- Closes the front of a small tilting camera, and holds the lens sleeve in place.
- Datum: the camera's tilt axis at z = 0, lens toward +z, x along the axis.
- Rear case: rim at z = 4, octagonal, 30 x 31 mm with 7 mm corner cuts. It has pilot holes for 1.7 x 6 mm screws (heads 3.2 mm) at (11, 5.5) and (-11, -5.5), 5.6 mm deep.
- Lens sleeve: 17 mm outside, with a flange 18.6 mm across and 0.9 mm thick. The flange lies on the lens holder, whose face is at z = 8.9, and must be trapped there.
- The whole camera has to tilt from level to 45° down, under a crown 19.6 mm above the axis.
- It can be knocked in a crash.
- 60,000 a year.

This cover does its holding with its own front wall. The flange ends at z = 9.8, so I put the wall's inner face there and its outer face at z = 11. Closing the case traps the sleeve without extra screws. The sleeve passes a hole of 17.16 mm, with 0.08 mm of play all round.

From the 30 x 31 mm rim the sides run almost straight, then bevel in to a smaller face. With the bevel, a knock meets a slope instead of an edge. The crown doesn't call for it: this cover's top sinks as the lens tilts down, so it comes closest at level, where the rim is 4.1 mm below the crown with or without a bevel.

The screw heads sit deep, on seats at z = 5.6. That puts 4.4 mm of each screw into the rear case. The wells are 3.6 mm wide at the seat, open out for draft, and are walled by 5.6 mm bosses inside.

I mould it in ABS with a 1.2 mm wall. It has no undercuts, so a two-part mould split at the rim is enough.

The model, in CadQuery:

```python
"""Camera front."""

import math
import cadquery as cq

WALL = 1.2
DRAFT = 1
SMALL_CLEAR = 2.0
CASE_W = 30
CASE_H = 31
CASE_CORNER = 7
CASE_SPLIT = 4
CASE_FRONT = 11
HOOD_D = 17
CASE_SCREWS, CASE_SEAT = [(CASE_W / 2 - 4, 5.5), (4 - CASE_W / 2, -5.5)], CASE_SPLIT + 1.6


def tan(angle):
    return math.tan(math.radians(angle))


def pegs(points, d, z0, z1, draft=0):
    """Round posts or pins: d across at z0, narrowing by their draft toward z1."""
    height = z1 - z0
    places = cq.Workplane("XY", origin=(0, 0, z0)).pushPoints(points)
    if draft:
        cone = cq.Solid.makeCone(d / 2, d / 2 - height * tan(draft), height)
        return places.eachpoint(lambda loc: cone.moved(loc))
    return places.circle(d / 2).extrude(height)


def inset(points, by):
    """An anticlockwise polygon with every side moved inward."""
    moved = []
    for a, b, c in zip(points[-1:] + points, points, points[1:] + points[:1]):
        sides = [(cq.Vector(*q) - cq.Vector(*p)).normalized() for p, q in ((a, b), (b, c))]
        n, m = (cq.Vector(-s.y, s.x, 0) for s in sides)
        corner = cq.Vector(*b) + (n + m) * (by / (1 + n.dot(m)))
        moved.append((corner.x, corner.y))
    return moved


def case_outline(z, less, wall):
    w, h, c = CASE_W / 2 - less, CASE_H / 2 - less, CASE_CORNER - less / 3
    corners = [(w, c - h), (w, h - c), (w - c, h), (c - w, h), (-w, h - c), (-w, c - h), (c - w, -h), (w - c, -h)]
    return cq.Wire.makePolygon([cq.Vector(x, y, z) for x, y in inset(corners, wall)], close=True)


def case_body(end, wall):
    """From the split toward that end: a faceted cup."""
    way = math.copysign(1, end - CASE_SPLIT)
    knee = end - way * (4.5 + wall / 3)
    outlines = [
        case_outline(CASE_SPLIT, 0, wall),
        case_outline(knee, abs(knee - CASE_SPLIT) * tan(0.6), wall),
        case_outline(end - way * wall, 3.4 - wall * 0.45, wall),
    ]
    return cq.Workplane(obj=cq.Solid.makeLoft(outlines, True))


room = case_body(CASE_FRONT, WALL).cut(pegs(CASE_SCREWS, 5.6, CASE_SPLIT, CASE_FRONT, -DRAFT))

front = (
    case_body(CASE_FRONT, 0)
    .cut(room)
    .cut(pegs(CASE_SCREWS, 3.6, CASE_SEAT, CASE_FRONT, -DRAFT))
    .cut(pegs(CASE_SCREWS, SMALL_CLEAR, CASE_SPLIT, CASE_SEAT))
    .cut(cq.Workplane("XY").circle(HOOD_D / 2 + 0.08).extrude(CASE_FRONT))
)

result = front
```
